Air leaves a robot vacuum's dust bin sideways and enters its blower from below. This duct joins the two. Sizes in mm: x right, y forward from the robot's centre, z from the floor.

- It stands on a flat, closed deck at z 34.
- Bin outlet: 48 × 23.5, centred at y −109, z 52.8, facing right, with a soft foam gasket 4 thick and a 5 wide land on the bin's side at x 43.3. The bin slides in from the rear, so the gasket arrives sideways.
- Blower inlet: 24 in diameter at (94, −87), facing down at z 46.7. The blower fills the space above that from x 60 on and sits on soft mounts.
- Deck bosses, 4.8 in diameter at the foot, tops at z 42.6, with 1.85 bores: (68, −80) and (68, −108).
- Roof above the bin side: z 73.4.
- Wall of the bin's bay: x 46 to 48, and behind the bin outlet x 48 to 50. The duct must stand in its opening, which runs from y −144.9 to −78.1 and up to z 70.4.
- Suction up to 2 kPa; filtered air.
- Yearly need: 30,000.

The deck is flat and closed, so it can be the duct's floor. That leaves a cover open below, which moulds simply in ABS with 2 mm walls. Besides the roof under the screws' heads, only the slanting rear wall is thinner, 1.1 to 1.7 mm, which is ample for 2 kPa at an inside height of 8.6 mm. Only the side mouth needs a slide.

The rim is set in a 1 mm bead of neutral-cure silicone all round. Dry on the deck it would leak: a gap of 0.1 mm along its 250 mm opens 25 mm². The screws hold the duct while the bead cures. Outside, the bead is wiped flush, as the wall of the bin's bay stands within 0.5 mm of the rim.

A riser, 61 mm long and reaching z 70, faces the bin with its face at x 46.0 at mid-height. The 4 mm foam is squeezed into about 2.7 mm there. A bin sliding in would catch the foam on the riser's edge, so a ramp at the rear, 2 mm deep over 5 mm, leads it on.

Toward the blower the duct drops to z 44.6. That leaves 2.1 mm for a soft ring under the inlet, which seals without passing on vibration. The price is an inside height of 8.6 mm. Past the two screw bosses the passage is about 35 × 8.6 = 300 mm², less than the inlet's 450 mm², so its loss must be measured.

Two tapping screws of 2.2 hold it to the deck's bosses. Their heads are 1.8 mm high. On the flat roof they would reach z 46.4, only 0.3 mm under the blower, which could touch them as it moves on its soft mounts. So each head sits in a counterbore 5 mm in diameter and 1 mm deep, which widens the gap to 1.3 mm. The 1 mm of roof left under the head rests on the boss.

The part in build123d (millimetres):

```python
"""Fan duct. Its riser stands in the wall of the bin's bay, with a ramp for the bin's gasket; the deck closes it from below, where its rim is set in silicone."""

import math
from build123d import *

DRAFT = 1.0
DEEP_DRAFT = 0.6
CORNER = 1
SMALL_HOLE = 2.5
DECK = 34  # top of the chassis
BIN_BAY_X = (-120, 46)
OUTLET_Y = (-133, -85)
OUTLET_Z = (41, 64.5)
SEAL_LAND = 5
RISER_Y, RISER_TOP = (OUTLET_Y[0] - SEAL_LAND - 1.5, OUTLET_Y[1] + SEAL_LAND + 1.5), OUTLET_Z[1] + SEAL_LAND + 0.5
RISER_RAMP = (2, 5)
IMPELLER = (94, -87)
FAN_DUCT_TOP = 44.6
FAN_DUCT_SCREWS = [(68, -80), (68, -108)]


def polygon(points, radius=0):
    with BuildSketch(mode=Mode.PRIVATE) as shape:
        Polygon(*points, align=None)
        if radius:
            fillet(shape.vertices(), radius)
    return shape.sketch


def oblong(xs, ys, radius=0):
    (x0, x1), (y0, y1) = sorted(xs), sorted(ys)
    return polygon([(x0, y0), (x1, y0), (x1, y1), (x0, y1)], radius)


def circles(d, points=((0, 0),)):
    with BuildSketch(mode=Mode.PRIVATE) as shape:
        with Locations(*points):
            Circle(d / 2)
    return shape.sketch


def prism(sketch, start, end, taper=DRAFT):
    """The sketch at height start, drawn to height end, narrowing on its way."""
    solids = []
    for face in sketch.faces():
        solid = Solid.extrude(face, (0, 0, end - start))
        if taper:
            sides = [side for side in solid.faces() if abs(side.normal_at().Z) < 0.5]
            solid = solid.draft(sides, Plane.XY, taper * math.copysign(1, end - start))
        solids.append(solid.moved(Pos(0, 0, start)))
    return solids[0] if len(solids) == 1 else Part(solids)


def pad(sketch, start, end, taper=DRAFT):
    add(prism(sketch, start, end, taper))


def pocket(sketch, start, end, taper=DRAFT):
    add(prism(sketch, start, end, taper), mode=Mode.SUBTRACT)


def cut(solid):
    add(solid, mode=Mode.SUBTRACT)


def rounded(solid, mouth, radius=CORNER):
    """With all its edges rounded, but those that lie at the height of its mouth."""
    rim = at_height(solid, mouth)
    return solid.fillet(radius, [edge for edge in solid.edges() if edge not in rim])


def at_height(solid, z):
    return [edge for edge in solid.edges() if all(abs(edge.position_at(t).Z - z) < 1e-4 for t in (0, 0.4, 1))]


def hollowing(solid, inset, mouth, radius=CORNER):
    """A body as it is, or the room that an inset leaves of it, with rounded corners."""
    return rounded(solid, mouth, radius) if inset else solid


def holes(d, points, start, end):
    pocket(circles(d, points), start, end, 0)


def along_x(sketch, xs):
    """A sketch in y and z, drawn along x."""
    return Plane.YZ.location * prism(sketch, min(xs), max(xs), 0)


def bin_outlet():
    return oblong(OUTLET_Y, OUTLET_Z, 3)


def fan_duct_body(inset):
    x = BIN_BAY_X[1] + 2.5
    with BuildPart(mode=Mode.PRIVATE) as body:
        add(hollowing(prism(polygon([(x + inset, -71.6 - inset), (x + inset, -128 + inset), (110.5 - inset, -101 + inset / 2), (110.5 - inset, -71.6 - inset)]), DECK, FAN_DUCT_TOP - inset), inset, DECK))
        add(hollowing(prism(oblong((BIN_BAY_X[1] - 0.2 + inset, x + 10.4 - inset), (RISER_Y[0] + inset, RISER_Y[1] - inset)), DECK, RISER_TOP - inset, DEEP_DRAFT), inset, DECK))
    return body.part


def fan_duct_mouth():
    return along_x(bin_outlet(), (0, BIN_BAY_X[1] + 3))


x, y = BIN_BAY_X[1] - 0.2, RISER_Y[0]
with BuildPart() as duct:
    add(fan_duct_body(0))
    pad(polygon([(x, y + 1), (x, y), (x + RISER_RAMP[0], y - RISER_RAMP[1]), (x + RISER_RAMP[0] + 1.8, y - RISER_RAMP[1]), (x + 2.6, y + 1)]), DECK, RISER_TOP, DEEP_DRAFT)
    cut(fan_duct_body(2))
    cut(fan_duct_mouth())
    holes(24, [IMPELLER], FAN_DUCT_TOP - 2, FAN_DUCT_TOP)
    holes(SMALL_HOLE, FAN_DUCT_SCREWS, FAN_DUCT_TOP - 2, FAN_DUCT_TOP)
    holes(5, FAN_DUCT_SCREWS, FAN_DUCT_TOP - 1, FAN_DUCT_TOP)  # sinks the screws' heads, clear of the blower

result = duct.part
```
